Design the shaft that takes torque from a planet carrier to a truck's cardan coupling, at 450 rpm in both directions with peaks of 1.18 N m. Taking the gearbox's mounting face as x = 0, it runs in two 6 mm ball bearings that fill x = -3 to 1 and 1.9 to 5.9, is held in front by a 0.2 mm shim and a 0.7 mm DIN 471 circlip, and enters at x = 5.9 a carrier with a two-flat hole, 3.99 mm across its flats and 5.98 mm across its rounds, 3 mm deep, ending in a recess 8.2 mm wide and 0.6 deep that it must not overfill. The coupling covers 15 mm of shaft ahead of the circlip and clamps on a flat 12 mm long, 5.5 mm across; it can push 78 N sideways at x = -10 and 34 N inward, and 50,000 shafts are needed a year.

Bending peaks at the front bearing: 78 N × 9 mm = 702 N mm, which is 33 MPa in a 6 mm bar. Plain C45 steel is ample, so it is turned from bar, milled for its three flats and ground to 5.99 mm for the bearings.

It reaches 19.5 mm ahead of the mounting face. Shim, circlip and pilot use 3.9 mm, and 15.6 mm stays free for the coupling. The circlip groove is 5.7 mm in diameter.

At the gear end the shaft steps to two flats 4 mm across, a light press in the carrier. They carry the torque in both directions without a key. At 1.18 N m the pressure at their edges is about 130 MPa.

The end is staked into a head 0.7 mm wider all round and 0.5 mm high, which locks the carrier against the shoulder and stays 0.1 mm below its face.

The model, in build123d:

```python
"""Output shaft, as staked in the carrier; staked = False gives it as machined.

Its axis is z, which is the brief's x: z = 0 on the gearbox's mounting face, the coupling's end at negative z.
"""

from build123d import *

FRONT_T = 5.9
PILOT_H = 3
EDGE = 0.3  # lead-in chamfer
SHAFT_D, SHAFT_OUT, SHAFT_PLAY = 6, 19.5, 0.01  # 6 mm g6, for the cardan coupling
FLAT_L, FLAT_ACROSS = 12, 5.5
TENON_ACROSS = 4
STAKE, STAKE_H, STAKE_STOCK = 0.7, 0.5, 0.85  # the tenon stands 0.85 proud and is spread to a head 0.7 wider all round
STAKE_RECESS_DEPTH = 0.6
SHIM_T = 0.2
CLIP_T, CLIP_GROOVE_D, CLIP_GROOVE_W = 0.7, 5.7, 0.8  # DIN 471, 6 mm
CARRIER_2_T = 3.3
HUB_H = 0.3
CLIP_AT = -PILOT_H - SHIM_T - CLIP_T


def outline(*corners):
    """A closed outline; a third number rounds that corner."""
    with BuildSketch() as sketch:
        Polygon(*[corner[:2] for corner in corners], align=None)
        for x, y, *radius in corners:
            if radius:
                fillet(sketch.vertices().sort_by_distance((x, y, 0))[0], radius[0])
    return sketch.sketch


def half_section(*corners):
    """Half of a turned section, as (radius, z) corners."""
    return Plane.XZ * outline(*corners)


def flatted(d, *flats):
    """A circle with a flat at each of these x."""
    with BuildSketch() as sketch:
        Circle(d / 2)
        for x in flats:
            with Locations((x + (d if x > 0 else -d) / 2, 0)):
                Rectangle(d, d, mode=Mode.SUBTRACT)
    return sketch.sketch


def tenon_section(grown=0.0):
    """The shaft's two-flat end, so much larger all round."""
    return flatted(SHAFT_D - SHAFT_PLAY + 2 * grown, -TENON_ACROSS / 2 - grown, TENON_ACROSS / 2 + grown).rotate(Axis.Z, 90)


TENON_L = HUB_H + CARRIER_2_T - STAKE_RECESS_DEPTH
staked = True

r, groove = (SHAFT_D - SHAFT_PLAY) / 2, CLIP_AT + CLIP_GROOVE_W
with BuildPart() as part:
    revolve(half_section((0, -SHAFT_OUT), (r - EDGE, -SHAFT_OUT), (r, EDGE - SHAFT_OUT), (r, CLIP_AT), (CLIP_GROOVE_D / 2, CLIP_AT),
                         (CLIP_GROOVE_D / 2, groove), (r, groove), (r, FRONT_T), (0, FRONT_T)), Axis.Z)
    with Locations((FLAT_ACROSS - r, 0, -SHAFT_OUT)):
        Box(r, SHAFT_D, FLAT_L, align=(Align.MIN, Align.CENTER, Align.MIN), mode=Mode.SUBTRACT)
    extrude(Pos(0, 0, FRONT_T) * tenon_section(), amount=TENON_L + (0 if staked else STAKE_STOCK))
    if staked:
        extrude(Pos(0, 0, FRONT_T + TENON_L) * tenon_section(STAKE), amount=STAKE_H)
    else:
        chamfer(part.edges().group_by(Axis.Z)[-1], EDGE)

result = part.part
```
